- Links the hub of a hand crank to its grip, on a fruit crusher that lies on a bucket.
- Datum: the hub's axis and mid-plane. "Forward" is away from the crusher.
- Hub: steel, 30 mm diameter, 20 mm long; the arm is welded to its side.
- Grip pin: steel, parallel to the axis at 193 mm radius. It has a 9.9 mm spigot, 5 mm long, and its shoulder sits 23 mm forward of the mid-plane.
- Behind the mid-plane are the bucket's rim (about 33 mm back, from 38 mm below the axis) and a handle for the other hand (25 mm back, about 185 to 217 mm above the axis). Keep fingers well clear of both.
- Load: 310 N on the grip, 63 mm forward of the arm's outer part.
- Wet, outdoors; painted. 2,000 a year.

Flat S355 bar, 25 x 8 mm, does this with two bends and no joints. The bends carry the outer part 19 mm forward, which puts the pin's seat at 23 mm and takes the hand away from the bucket and the other handle. The bend radius is 16 mm on the centre line, so 12 mm inside, more than the thickness, and the bar doesn't crack.

The bar stands with its width in the direction of the push. At the hub, 310 N over 178 mm gives 55 N m on 833 mm³, or 66 MPa. The grip's offset, 63 + 19 = 82 mm at the hub, adds about 59 MPa of twist. Both are small against 355 MPa.

After bending, the ends are milled. The inner end is hollowed to 15 mm radius, so that it hugs the hub and the weld needs no filling. The outer end is slightly crowned and reaches 12 mm past the pin. The pin's hole is 10 mm, right through, so the weld can be made from behind. Tumbling and powder coating follow.

The part in CadQuery (millimetres):

```python
"""Crank arm."""

import cadquery as cq

BOSS_D = 30
CRANK_R, ARM_W, ARM_T, ARM_BEND_R = 193, 25, 8, 16
ARM_START, ARM_KNEES, ARM_OFFSET, ARM_TAIL, ARM_CROWN = 10, (29, 108), 19, 8, 4
PIN_HOLE = 10

end, (upper, lower) = CRANK_R + ARM_TAIL, ARM_KNEES

path = cq.Wire.makePolygon(
    [
        cq.Vector(0, 0, 0),
        cq.Vector(upper, 0, 0),
        cq.Vector(lower, 0, ARM_OFFSET),
        cq.Vector(end + ARM_W, 0, ARM_OFFSET),
    ]
).fillet(ARM_BEND_R)
bar = cq.Workplane("YZ").rect(ARM_W, ARM_T).sweep(path)

outline = (
    cq.Workplane("XY")
    .moveTo(end, ARM_W / 2)
    .lineTo(ARM_START, ARM_W)
    .lineTo(ARM_START, -ARM_W)
    .lineTo(end, -ARM_W / 2)
    .threePointArc((end + ARM_CROWN, 0), (end, ARM_W / 2))
    .close()
    .extrude(2 * ARM_OFFSET, both=True)
)

holes = (
    cq.Workplane("XY")
    .circle(BOSS_D / 2)
    .moveTo(CRANK_R, 0)
    .circle(PIN_HOLE / 2)
    .extrude(2 * ARM_OFFSET, both=True)
)

result = bar.intersect(outline).cut(holes)
```
